- Keeps a strapped-on battery from sliding on the flat top plate of a small drone.
- Datum: body centre, nose toward -y. The free flat area is 31 mm wide and runs from y = -25 to y = 45. Two windows pierce it between y = -21 and y = -13, one on each side, from 4 to 10 mm off the middle.
- At (10.6, 8.5) the head of a cable tie, 4.4 mm square, stands 1.8 mm above the plate. Its band, 2.5 mm wide and 1 mm thick, runs from there over the plate's edge at +x. The battery must not rest on the head or the band.
- The strap presses the battery down with 40 N. At full throttle the battery adds 6 N, and a hard manoeuvre can push it sideways with as much.
- Batteries are changed after every flight, outdoors in dry weather.
- 300 a year.

The tie head sets the thickness. Rubber 2 mm thick holds the battery 0.2 mm above it when unloaded, and the load hardly squeezes the pad: 46 N on about 1,250 mm² is 0.04 MPa. The sheet must be solid rubber, as sponge would squash. Sheet sold as 2 mm can be 0.2 mm thin, which would use up the gap, so measure it and use none under 1.9 mm.

I use EPDM sheet with an adhesive back, which bonds to the plate and grips the battery. Even at a friction of only 0.3, the strap's 40 N holds 12 N sideways, twice what the battery pushes.

The pad is 27.5 mm wide and 47 mm long, with 1 mm corners. Its front 4 mm lies partly over the two windows, which take only about 40 mm² of the bond. Its notch for the tie head is open to the edge, where the band leaves, so one continuous cut makes the whole outline and no loose slug is left. Cut sheet needs no mould, which suits 300 a year.

The part in build123d (millimetres):

```python
"""Battery pad."""

from build123d import *

CAP_TIE_Y = 8.5
PAD_W, PAD_FRONT, PAD_REAR, PAD_T, PAD_NOTCH = 27.5, -17, 30, 2, (8, 6.5)


def outline(corners):
    """A flat face through corners (x, y, radius)."""
    with BuildSketch(mode=Mode.PRIVATE) as sketch:
        with BuildLine():
            Polyline([(x, y) for x, y, _ in corners], close=True)
        make_face()
        for x, y, radius in corners:
            if radius:
                fillet(sketch.vertices().sort_by_distance((x, y, 0))[0], radius)
    face = sketch.sketch.face()
    return face if face.normal_at().Z > 0 else -face


half, (notch_x, notch_l) = PAD_W / 2, PAD_NOTCH
with BuildPart() as pad:
    with BuildSketch():
        add(outline([(-half, PAD_FRONT, 1), (half, PAD_FRONT, 1), (half, CAP_TIE_Y - notch_l / 2, 1), (notch_x, CAP_TIE_Y - notch_l / 2, 1),
                     (notch_x, CAP_TIE_Y + notch_l / 2, 1), (half, CAP_TIE_Y + notch_l / 2, 1), (half, PAD_REAR, 1), (-half, PAD_REAR, 1)]))
    extrude(amount=PAD_T)

result = pad.part
```
